An air-operated glue valve needs its piston. Air at 0.4 to 0.6 MPa pushes it 1.5 mm down to open and back up to shut. Heights are from the lower end of the rod bore, valve shut.

- Rod bore: 10 mm diameter, heights 0 to 7. Cylinder: 20 mm, 27.5 to 37.5. Tail bore in the lid: 8 mm, 43.5 to 51. All three must be sealed, with 1.5 mm cord O-rings.
- Between them the bores are wider; air enters at heights 10 and 40.5.
- A 4 mm stem comes from below. Its shoulder is at 1.5, then a cone narrows to 3 mm over 1.4 mm, then 5 mm of M3 thread. It must run true to the piston.
- Above the lid an M5 nut, 3 mm high with its underside at 52.5, limits the stroke; a locking knob sits on it.
- Lid and body are separate pieces, so their bores are never quite in line.
- 400 a year.

Three bores in two pieces cannot all guide one piston, so only the rod fits closely. It is 9.95 mm in its 10 mm bore. Head and tail, 19.9 and 7.8 mm, have more clearance and ride on their O-rings. These also keep the piston upright: the bore holds less than 5 mm of the rod, whose play alone would let the head swing 0.3 mm sideways, and the head has only 0.05 mm a side. A hard sideways push on the knob can therefore bring the head against the cylinder.

- It is turned from 303 stainless. Rod and head are cut in one chucking to run true.
- Grooves are 2 mm wide and leave 1.25 mm for the 1.5 mm cord, a squeeze of 17 %. They sit at heights 4.5, 33.5 and 47.5, and each stays in its bore over the stroke.
- The foot has an M3 thread behind a cone that matches the stem's. The cone centres the stem; the thread only pulls.
- The top is an M5 stud up to height 62, which leaves 6.5 mm above the nut for the knob.
- Shutting force is 236 mm² x 0.4 MPa = 94 N. Opening at 0.6 MPa gives 264 x 0.6 = 158 N; the M5 stud's 14.2 mm² carries this at 11 MPa.

The part in CadQuery (millimetres):

```python
"""Valve piston. Air above it opens the valve, air below shuts it. Its rod fits closely; the O-rings of head and tail keep it upright. A cone centres the stem in it. The lower end of the rod bore, height 0 in the brief, is at z = 44."""

import math
import cadquery as cq

PITCH = {3: 0.5}
PLAY = 0.05  # taken off a shaft or spigot that slides into its bore
GROOVE_W = 2
STEM_D = 4
STEM_ZS = (11, 45.5)
STEM_THREAD_L = 5
STEM_CONE, FLOAT = 1.4, 0.2  # the stem's 20 degree lead-in; the tail's clearance in its bore
ROD_D = 10
PISTON_D = 20
PISTON_ZS = (74, 81)
TAIL_D = 8
TAIL_TOP = 94.5
PISTON_TOP = 106
PISTON_GROOVES = [(7.5, 48.5), (17.5, 77.5), (5.5, 91.5)]  # root diameter and height


def pm(half, about=0):
    return about - half, about + half


def core(size):
    return round(size - PITCH[size], 1)


def turned(*points):
    """A body of revolution about z through (diameter, z) points."""
    half = cq.Workplane("XZ").polyline([(d / 2, z) for d, z in points]).close()
    return half.revolve(360, (0, 0, 0), (0, 1, 0))


rod, head, tail, foot = ROD_D - PLAY, PISTON_D - 2 * PLAY, TAIL_D - FLOAT, STEM_ZS[1]
piston = turned(
    (0, foot), (rod - 1, foot), (rod, foot + 0.5), (rod, PISTON_ZS[0]),
    (head - 1, PISTON_ZS[0]), (head, PISTON_ZS[0] + 0.5), (head, PISTON_ZS[1]), (tail, PISTON_ZS[1]),
    (tail, TAIL_TOP - 0.5), (tail - 1, TAIL_TOP), (5, TAIL_TOP),
    (5, PISTON_TOP - 0.5), (4, PISTON_TOP), (0, PISTON_TOP),
)
for root, z in PISTON_GROOVES:
    low, high = pm(GROOVE_W / 2, z)
    piston = piston.cut(turned((root, low), (PISTON_D, low), (PISTON_D, high), (root, high)))

# M3 thread for the stem: lead-in cone, thread, core drill and its 118 degree tip
thread_top = foot + STEM_CONE + STEM_THREAD_L + 1
core_top = thread_top + 2 * PITCH[3]
tip = core_top + core(3) / 2 / math.tan(math.radians(118 / 2))
piston = piston.cut(turned(
    (0, foot), (STEM_D, foot), (3, foot + STEM_CONE), (3, thread_top),
    (core(3), thread_top), (core(3), core_top), (0, tip),
))

result = piston
```
